- Guides the sliding inner tube of a cart's height-adjustable handle at the mouth of its fixed post.
- Datum: the post's top edge. The post is 40 mm square outside and 36 mm inside. The inner tube is 30 mm square and slides 200 mm, dry, by hand.
- At the lowest setting, the handle's upper part rests on this guide, 3 mm above the datum. At the highest, a block on the inner tube must stop against the guide's lower end, 60 mm below the datum.
- An M4 screw in the post's front wall, 45 mm down, can hold the guide. Its tip ends 16 mm from the post's axis and must not touch the tube.
- Loads: 600 N sideways at the mouth, 100 N upward at the top stop.
- 400 a year, from a simple tool that opens straight.

Aluminium sliding on aluminium would gall, so the guide is acetal, which runs dry. Moulding suits its long, thin square sleeve.

The body reaches 60 mm down and forms the upper stop. A 40 mm square flange, 3 mm thick, covers the post's edge and forms the lower one. At the top the outside is 35.5 mm and the bore 30.5 mm, so the tube has 0.25 mm a side just where the 600 N presses.

Going down, the outside narrows by 0.25° and the bore widens by 0.6°. The part then lifts off core and cavity in one direction, and no slide is needed. The wall thins from 2.5 to 1.6 mm at the foot.

The 4.2 mm screw hole is drilled afterwards. With the guide centred, the screw's tip reaches 1.55 mm into the wall, 1.05 mm of it at the screw's full diameter, so 100 N gives 24 MPa there.

The top stop sets the outside's small draft. At 0.6° the guide would be only 34.6 mm across at the screw, in the 36 mm post; pushed against the back wall, it would leave the tip 0.6 mm of grip, nearly all of it on the screw's 0.5 mm end chamfer, and 100 N could pull it off. At 0.25° it is 35.1 mm across and leaves 1.1 mm of grip. Of that, 0.6 mm is at the screw's full diameter, where 100 N gives 41 MPa, against a yield of about 65 MPa for acetal. The cavity can do with 0.25°, as the acetal shrinks away from it and onto the core, where the bore has its 0.6°.

CAD program (FreeCAD, mm):

```python
"""Post guide. z is the height above the floor, with the post's top edge at z = 850; x points forward from the post's axis."""

import math

import FreeCAD as App
import Part
from FreeCAD import Vector

DRAFT = 1
POST = (40, 40, 2, 3)
POST_Z = (250, 850)
GUIDE_L = 60
GUIDE_FLANGE = 3
GUIDE_SCREW_Z = 805
SLIDE_PLAY = 0.5
INNER_TUBE = (30, 30, 2.5, 2.5)
Z = Vector(0, 0, 1)
BACK = Vector(-1, 0, 0)
DOWN = Vector(0, 0, -1)


def drafted(width, radius, z, way, depth, angle=DRAFT):
    """A prism whose sides draw in from the square at z."""
    inset = depth * math.tan(math.radians(angle))
    start = square(width, radius, z)
    end = square(width - 2 * inset, radius - inset, z + way.z * depth)
    return Part.makeLoft([start, end], True, True)


def square(width, radius, z):
    """A square wire with rounded corners, centred on the post's axis."""
    c = width / 2 - radius
    arcs = [
        Part.makeCircle(radius, Vector(x * c, y * c, z), Z, start, start + 90)
        for x, y, start in ((1, 1, 0), (-1, 1, 90), (-1, -1, 180), (1, -1, 270))
    ]
    edges = []
    for arc, following in zip(arcs, arcs[1:] + arcs[:1]):
        edges += [arc, Part.makeLine(arc.Vertexes[-1].Point, following.Vertexes[0].Point)]
    return Part.Wire(edges)


GUIDE_W, GUIDE_TOP = POST[0] - 2 * POST[2] - SLIDE_PLAY, POST_Z[1] + GUIDE_FLANGE
GUIDE_DRAFT, BORE_DRAFT = 0.25, 0.6  # little outside, so that the screw's tip keeps its grip when the guide is pushed back


def guide_skin():
    guide = drafted(GUIDE_W, 3, POST_Z[1], DOWN, GUIDE_L, GUIDE_DRAFT)
    flange = drafted(POST[0], POST[3], POST_Z[1], Z, GUIDE_FLANGE)
    return guide.fuse(flange).removeSplitter()


def guide_bore():
    return drafted(INNER_TUBE[0] + SLIDE_PLAY, 1, GUIDE_TOP, DOWN, GUIDE_L + GUIDE_FLANGE, -BORE_DRAFT)


skin = guide_skin()
hollow = guide_bore()
hole = Part.makeCylinder(4.2 / 2, 4, Vector(GUIDE_W / 2, 0, GUIDE_SCREW_Z), BACK)

result = skin.cut(hollow).cut(hole)
Part.show(result)
```
